In a robot joint, magnetic encoders sit close behind a motor and its brake, and this piece keeps the motor's stray field from them. It lies on the flat front of the rear housing, inside a 54 mm bore. The stator ends 9.5 mm ahead of that flat, and an 8 mm deep brake has to fit between with some air to the windings. The brake is drawn against the flat, through this piece, by three M2 screws at radius 14.25 mm (90°, 210°, 330°). A shim ring 19.4 mm across turns in the middle. Motor leads pass at radius 20 mm (320°) in a 4.5 mm hole, brake leads at 16.5 mm (55°) in one of 3.5 mm. 400 are used each year.

Only a magnetic material draws the field aside, so it must be soft steel; aluminium would let it through. Of the 9.5 mm, the brake takes 8, and I want 1 mm of air before the windings. That leaves 0.5 mm, a stock thickness of DC01 sheet.

The disc is 53.4 mm across, 0.3 mm clear of the bore all round. The middle hole is 22 mm, which keeps 1.3 mm from the turning shim and still covers as much of the encoder as it can. Three 2.4 mm holes pass the brake's screws, which also clamp the plate.

The leads pass in two slots that run out to the rim, 4.9 and 3.9 mm wide. Each is 0.4 mm wider than the hole behind it, so that the housing's sleeved hole guides the lead and not the sheet's sharp edge. The laser cuts the outline in one go, and zinc plating keeps rust out of the joint.

CAD program (CadQuery, mm):

```python
"""Large shield. Steel plate between motor and encoders."""

import cadquery as cq

CLEAR = {2: 2.4, 2.5: 2.9, 3: 3.4, 4: 4.5, 5: 5.5, 6: 6.6, 8: 9, 10: 11}
STATOR = 54
SHAFT_COLLAR = 19
SHIELD_T = 0.5
BRAKE_R = 14.25
BRAKE_SCREWS = (90, 210, 330)
BRAKE_LEAD = 55
BRAKE_LEAD_R = 16.5
MOTOR_LEAD = 320
MOTOR_LEAD_R = 20
MOTOR_LEAD_HOLE = 4.5
LEAD_HOLE = 3.5


def lead_slot(r, angle, d):
    """A slot for a lead, open at the shield's rim."""
    return (
        cq.Workplane("XY")
        .center(r + STATOR / 4, 0)
        .slot2D(STATOR / 2 + d + 0.4, d + 0.4)
        .extrude(SHIELD_T)
        .rotate((0, 0, 0), (0, 0, 1), angle)
    )


result = (
    cq.Workplane("XY")
    .circle(STATOR / 2 - 0.3)
    .circle(SHAFT_COLLAR / 2 + 1.5)
    .extrude(SHIELD_T)
    .cut(lead_slot(MOTOR_LEAD_R, MOTOR_LEAD, MOTOR_LEAD_HOLE))
    .cut(lead_slot(BRAKE_LEAD_R, BRAKE_LEAD, LEAD_HOLE))
    .faces(">Z")
    .workplane(origin=(0, 0, 0))
    .polarArray(BRAKE_R, BRAKE_SCREWS[0], 360, len(BRAKE_SCREWS))
    .hole(CLEAR[2])
)
```
